- Seals the joint between a plastic light ring and the painted metal cap below it, at the wrist of a robot arm.
- Both are round and 81.4 mm across at the joint. The ring's rim is 2 mm wide and the cap's 2.1, both measured inward from the outside.
- The ring stands on its own bosses, which fix the gap between the rims at 1.35 mm.
- Inside the joint, three screw bosses reach out to 37.3 mm from the axis.
- Splashes and dust come from outside (IP54). The three screws that close the joint are small, M3.
- The ring is taken off now and then to reach the lamps.
- Quantity: 1,000 a year.

Since the gap is fixed, the thickness sets the squeeze. Closed-cell foam 2 mm thick is pressed to 1.35, by about a third. That fills unevenness in paint and moulding with little force, where solid rubber would load the three screws and bend the ring.

The outside is 81.4 mm, flush with both parts. The rims are only 2 mm wide, and a foam ring of that width is hard to handle and to place. I let it run inward to a radius of 37.5, just 0.2 short of the bosses, which makes it 3.2 wide.

It is die cut from sheet and stuck to the light ring, so that it comes away with the ring.

The part in build123d (millimetres):

```python
"""Light gasket."""

import math
from build123d import *

GASKET_T = 2
LIGHT_R = 40.7
LIGHT_GASKET_W = 3.2


def edges_of(points, closed=True):
    """(start, end, centre) along a polygon. A third number breaks that corner: a chamfer if positive, a radius if negative."""
    stops = []
    for k, point in enumerate(points):
        here = Vector(point[:2])
        if len(point) == 2 or not closed and k in (0, len(points) - 1):
            stops.append((here, None))
            continue
        back, on = ((Vector(points[i % len(points)][:2]) - here).normalized() for i in (k - 1, k + 1))
        half, size = math.acos(back.dot(on)) / 2, point[2]
        leg = size if size > 0 else -size / math.tan(half)
        centre = None if size > 0 else here - (back + on).normalized() * size / math.sin(half)
        stops += [(here + back * leg, None), (here + on * leg, centre)]
    ends = stops[1:] + stops[:1] * closed
    return [(a, b, centre) for (a, _), (b, centre) in zip(stops, ends) if (b - a).length > 1e-6]


def outline(points, plane=Plane.XZ):
    """A closed sketch; on XZ it is the half section (radius, z) of a round piece."""
    with BuildSketch(plane) as sketch:
        with BuildLine():
            for a, b, centre in edges_of(points):
                if centre is None:
                    Line(a, b)
                else:
                    ThreePointArc(a, centre + ((a + b) / 2 - centre).normalized() * (a - centre).length, b)
        make_face()
    return sketch.sketch


def ring_section(inner, outer, z0, z1):
    return [(inner, z0), (outer, z0), (outer, z1), (inner, z1)]


section = ring_section(LIGHT_R - LIGHT_GASKET_W, LIGHT_R, 0, GASKET_T)

with BuildPart() as piece:
    revolve(outline(section), Axis.Z)

result = piece.part
```
